We need the motor pinion for a robot's elbow drive, 1,500 a year. Measure from the motor's flange face. The shaft is 19 mm thick and 40 mm long, with a 6 mm key, 25 mm long, that ends 3 mm short of the tip. The driven gear has 95 spur teeth of module 1.25 and a face from 37 to 49 mm, so it reaches past the shaft's end. The centres are 76.875 mm apart. The motor gives up to 9.5 N m and 4,500 rpm, in both directions, and the gears run in oil. The pinion is fitted to the motor on the bench and goes in with it through a 46 mm hole. It must not creep along the shaft.

The centres fix the teeth: 2 × 76.875/1.25 − 95 = 28. Their tips measure 37.5 mm and pass the 46 mm hole.

The shaft ends inside the driven gear's width, so the pinion has to reach beyond it. I put a 31 mm hub, 30 mm long, behind the teeth, and run the bore through. The teeth are 14 mm wide, 1 mm more than the gear on each side, so small errors in position don't cost contact.

The bore has 0.02 mm of play, and the key carries the torque. Over the keyway's corners 2.6 mm of hub are left. An M5 set screw, a quarter turn from the key, stops creep.

At 9.5 N m the teeth carry 9.5/0.0175 = 543 N, or 36 MPa on width times module, before the form factor. 16MnCr5 is turned, hobbed, broached and case-hardened for wear, and the bore is then ground. Each tooth is thinned by 0.03 mm for play.

The part in build123d (millimetres):

```python
"""Elbow pinion. z = 0 is its toothed end, 50 mm from the motor's flange face, and z runs back toward the motor."""

import math
from collections import namedtuple
from build123d import *

def circle(pcd, count, first=0.0, about=(0, 0)):
    """Places evenly spaced on a pitch circle."""
    turns = [math.radians(first + 360 * k / count) for k in range(count)]
    return [(about[0] + pcd / 2 * math.cos(t), about[1] + pcd / 2 * math.sin(t)) for t in turns]


def polar(radius, angle, about=(0, 0)):
    return circle(2 * radius, 1, angle, about)[0]


CENTRE = [(0, 0)]
Cut = namedtuple("Cut", "kind side size start end places frame", defaults=[CENTRE, Location()])
Round = namedtuple("Round", "outside inside", defaults=[()])
BACKLASH = 0.03
Teeth = namedtuple("Teeth", "module count start end thinned", defaults=[BACKLASH])
PITCH = {3: 0.5, 4: 0.7, 5: 0.8, 6: 1.0, 8: 1.25, 10: 1.5, 12: 1.75, 16: 2.0, 20: 1.5}
LEAD_IN = 0.5
SNUG = 0.02  # play of a keyed hub, on the diameter
DRILL_POINT, DOT_POINT = 140, 118
MARK_DOT = 2.5


def tip(teeth):
    return teeth.module * (teeth.count + 2)


Motor = namedtuple("Motor", "square length flange pilot pcd screw shaft reach rotor")
LARGE = Motor(120, 270, 14, 110, 145, 8, 24, 50, 66)
MEDIUM = Motor(100, 205, 12, 95, 115, 8, 19, 40, 52)
KEYS = {LARGE: (8, 7, 36), MEDIUM: (6, 6, 25)}  # DIN 6885: width, height, length
PINION_3_TEETH = Teeth(1.25, 28, 0, 14)
PINION_3 = Round([(tip(PINION_3_TEETH), 14), (31, 44)], [(MEDIUM.shaft + SNUG, 44)])
HUB_TAPS = {1: Cut("tap", "+Y", 6, 20, 8, [(0, 72)]), 2: Cut("tap", "+Y", 6, 20, 8, [(0, 70)]), 3: Cut("tap", "+Y", 5, 15.5, 6, [(0, 30)]),
            4: Cut("tap", "+X", 4, 10, 3, [(0, 9)]), **dict.fromkeys((5, 6), Cut("tap", "+X", 4, 13, 3, [(0, 5)]))}


def across(axis, level):
    """The sketch plane across an axis; its coordinates are the other two axes, in order."""
    return {"X": Plane.YZ.offset(level), "Y": Plane.XZ.offset(-level), "Z": Plane.XY.offset(level)}[axis]


def way(side):
    return Vector(*[(side[-1] == a) * (-1 if side[0] == "-" else 1) for a in "XYZ"])


def seat(side, level, place=(0, 0), turn=0):
    """Where a piece lies whose own z points to that side."""
    origin = across(side[-1], level).from_local_coords(place)
    return Plane(origin, x_dir=way("Y" if side[-1] == "X" else "X"), z_dir=way(side)).location * Rot(0, 0, turn)


def pull(sketch, axis, start, end, mode):
    return extrude(sketch.sketch, abs(end - start), dir=way(axis) * math.copysign(1, end - start), mode=mode)


def slab(axis, size, start, end, places=CENTRE, mode=Mode.ADD):
    """size: width, height and, if the corners are round, their radius."""
    with BuildSketch(across(axis, start)) as plan:
        with Locations(*places):
            RectangleRounded(*size) if len(size) > 2 else Rectangle(*size)
    return pull(plan, axis, start, end, mode)


def spun(axis, points, place=(0, 0), mode=Mode.ADD, soft=False):
    """A body of revolution through (diameter, level). soft: its blunt corners flow into each other."""
    frame = Plane(seat(axis, 0, place))
    corners = [Vector(d / 2, level) for d, level in points]
    with BuildSketch(Plane(frame.origin, x_dir=frame.x_dir, z_dir=-frame.y_dir)) as section:
        Polygon(*corners, align=None)
        for before, corner, after in zip(corners, corners[1:], corners[2:]) if soft else ():
            bend = (corner - before).get_angle(after - corner)
            if 3 < bend < 60:
                reach = min(0.45 * (corner - before).length, 0.45 * (after - corner).length, 12)
                fillet(section.vertices().sort_by_distance(corner)[0], reach / math.tan(math.radians(bend / 2)))
    return revolve(section.sketch, Axis(frame.origin, frame.z_dir), mode=mode)


def stepped(steps, hollow=False, start=0, lead=LEAD_IN):
    """The (diameter, z) corners of a turned outside or bore, each edge with its lead-in."""
    points, sign = [], -1 if hollow else 1
    sizes = [None, *(d for d, _ in steps), None]
    for (d, end), before, after in zip(steps, sizes, sizes[2:]):
        first, last = (d > 0 and (other is None or sign * (d - other) > 2.5 * lead) for other in (before, after))
        eased = d - sign * 2 * lead
        points += [(eased, start), (d, start + lead)] if first else [(d, start)]
        points += [(d, end - lead), (eased, end)] if last else [(d, end)]
        start = end
    return list(dict.fromkeys(points))


def turned(shape):
    inside = shape.inside or [(0, shape.outside[-1][1])]
    bore = stepped(inside, hollow=True)
    spun("Z", stepped(shape.outside) + bore[::-1])


def drilled_depth(cut):
    """How deep the drill goes ahead of a tap or reamer."""
    return abs(cut.end - cut.start) + {"tap": 2.5 * PITCH.get(cut.size, 0), "ream": 1}.get(cut.kind, 0)


def drill_size(cut):
    return round(cut.size - {"tap": PITCH.get(cut.size, 0), "ream": 0.2}.get(cut.kind, 0), 1)


def hole_section(cut):
    """(diameter, z) of a round cut, with z = 0 at its mouth."""
    d, depth = cut.size, abs(cut.end - cut.start)
    if cut.kind in ("bore", "groove"):
        return [(0, 0), (d, 0), (d, -depth), (0, -depth)]
    if cut.kind == "seat":
        return [(0, 0), (d + 2 * LEAD_IN, 0), (d, -LEAD_IN), (d, -depth), (0, -depth)]
    core, deep = drill_size(cut), drilled_depth(cut)
    point = core / 2 / math.tan(math.radians((DOT_POINT if d == MARK_DOT or cut.kind == "relief" else DRILL_POINT) / 2))
    return list(dict.fromkeys([(0, 0), (d, 0), (d, -depth), (core, -depth), (core, -deep), (0, -deep - point)]))


def machine(cuts):
    holes = []
    for cut in cuts:
        if cut.kind == "face":
            slab(cut.side[1], (2000, 2000), cut.end, 2 * cut.start - cut.end, mode=Mode.SUBTRACT)
        elif cut.kind == "rim":
            with BuildSketch(across(cut.side[1], cut.start)) as plan:
                with Locations(*cut.places):
                    Rectangle(2000, 2000)
                    RectangleRounded(*cut.size, mode=Mode.SUBTRACT)
            pull(plan, cut.side[1], cut.start, cut.end, Mode.SUBTRACT)
        elif cut.kind == "pocket":
            slab(cut.side[1], cut.size, cut.start, cut.end, cut.places, Mode.SUBTRACT)
        else:
            hole = spun("Z", hole_section(cut), mode=Mode.PRIVATE)
            holes += [cut.frame * seat(cut.side, cut.start, place) * hole for place in cut.places]
    if holes:
        add(holes, mode=Mode.SUBTRACT)


def half_tooth(module, count, radius, thinned):
    """Half the angle that a 20 degree involute tooth takes up at that radius."""
    involute = lambda angle: math.tan(angle) - angle
    pressure = math.radians(20)
    base = module * count / 2 * math.cos(pressure)
    return (math.pi / 2 - thinned / module) / count + involute(pressure) - involute(math.acos(min(base / radius, 1)))


def toothed_rim(teeth):
    """Spur teeth; one of them points along x."""
    module, count = teeth.module, teeth.count
    pitch = module * count / 2
    root, top = pitch - 1.25 * module, pitch + module
    foot = max(pitch * math.cos(math.radians(20)), root)
    flanks = [[polar(r, 360 * k / count + side * math.degrees(half_tooth(module, count, r, teeth.thinned))) for r in (root, foot, (foot + top) / 2, top)]
              for k in range(count + 1) for side in (-1, 1)]
    edges = []
    for up, down, following in zip(flanks[::2], flanks[1::2], flanks[2::2]):
        floor = list(dict.fromkeys([down[1], down[0], following[0], following[1]]))
        edges += [Edge.make_three_point_arc(*up[1:]), Edge.make_line(up[3], down[3]), Edge.make_three_point_arc(*down[:0:-1]), *map(Edge.make_line, floor, floor[1:])]
    extrude(Pos(0, 0, teeth.start) * Face(Wire(edges), [Wire.make_circle(root - 0.7)]), teeth.end - teeth.start, dir=(0, 0, 1))


def keyway_top(motor):
    return motor.shaft / 2 + KEYS[motor][1] / 2


shape = PINION_3
teeth = PINION_3_TEETH
cuts = [HUB_TAPS[3]]
keyed_to = MEDIUM

with BuildPart() as piece:
    turned(shape._replace(outside=[(d - 4.5 * teeth.module - 0.2 if teeth and d == tip(teeth) else d, z) for d, z in shape.outside]))
    machine(cuts)
    if keyed_to:
        top = keyway_top(keyed_to)
        start = next((z for d, z in shape.inside if d == 0), 0)
        slab("Z", (top, KEYS[keyed_to][0]), start, shape.outside[-1][1], [(top / 2, 0)], Mode.SUBTRACT)
    if teeth:
        toothed_rim(teeth)

result = piece.part
```
